This contact joins one AA cell's plus pole to its neighbour's minus pole in a toy. Origin: the bay's floor, midway between the two cells.

- Cell axes: 7.3 mm to each side, 7.2 mm above the floor.
- It pushes into a moulded groove 8 mm deep, 26.7 × 0.48 mm at its mouth and 26.5 × 0.31 at the floor, and must stay there through falls without screw or glue. The groove's front is open over the middle 24 mm, so that the cells and the spring reach the contact; a lip at each end holds it.
- One cell meets it directly, the other through a soldered coil spring, 3.8 mm inside, which must sit centred.
- Lips stop a reversed cell's flat end about 1.4 mm in front of the groove's back. The contact must not reach it, yet must meet a proper plus pole, which stands out 1 mm.
- Cell push is about 5 N; current is up to 0.75 A.
- The bay is 16 mm deep. Damp rooms are possible.
- 400,000 a year.

A flat strip does the whole job, so it is stamped from 0.38 mm DC01 steel. Nickel plating keeps it from rusting and takes solder.

The strip is 26.6 mm wide and 12 mm high. It enters the groove's 0.48 mm mouth freely and wedges near the floor, where the groove is thinner than the steel. A barb on each edge stands out 0.25 mm and bites into the plastic if the strip tries to climb out. The lower corners are cut off to lead it in.

Two dimples are pressed on the cell axes, each 0.8 mm high, 3.6 mm wide at the foot and 2 at the tip. One meets the plus pole. The tip stands 0.38 + 0.8 = 1.18 mm in front of the strip's back, so it stays short of a reversed cell but reaches a pole that stands out 1 mm past the lips. The other fits inside the 3.8 mm spring and centres it for soldering.

The part in CadQuery (millimetres):

```python
"""Link contact."""

import cadquery as cq


def whole(half):
    """A symmetric outline from its right half."""
    return [*half, *((-x, z) for x, z in reversed(half))]


CELL_PITCH = 14.6
CELL_Y = 12.5
BAY_FLOOR = 5.3
CONTACT_T, CONTACT_WIDE, CONTACT_HIGH = 0.38, 12, 12
DIMPLE_D, DIMPLE, CONTACT_BARB = 2, 0.8, 0.25  # a dimple meets a plus pole or centres a spring; the groove's lips keep a reversed cell off it


def contact_outline(wide):
    """A contact standing on y = 0, with a barb on each edge that bites into its groove."""
    edge = wide / 2
    side = [(edge - 0.6, 0), (edge, 0.6), (edge, 5), (edge + CONTACT_BARB, 5.8), (edge, 5.8), (edge, CONTACT_HIGH - 0.6), (edge - 0.6, CONTACT_HIGH)]
    return whole(side)


def dimples(wide):
    """A place on the axis of each cell that the contact serves."""
    return whole([((wide - CONTACT_WIDE) / 2, CELL_Y - BAY_FLOOR)])


wide = CELL_PITCH + CONTACT_WIDE

cones = (
    cq.Workplane("XY")
    .pushPoints(dimples(wide))
    .circle(DIMPLE_D / 2 + DIMPLE)
    .extrude(DIMPLE, taper=45)
)

strip = (
    cq.Workplane("XY")
    .polyline(contact_outline(wide))
    .close()
    .extrude(CONTACT_T)
    .union(cones.translate((0, 0, CONTACT_T)))
    .cut(cones)
)

result = strip
```
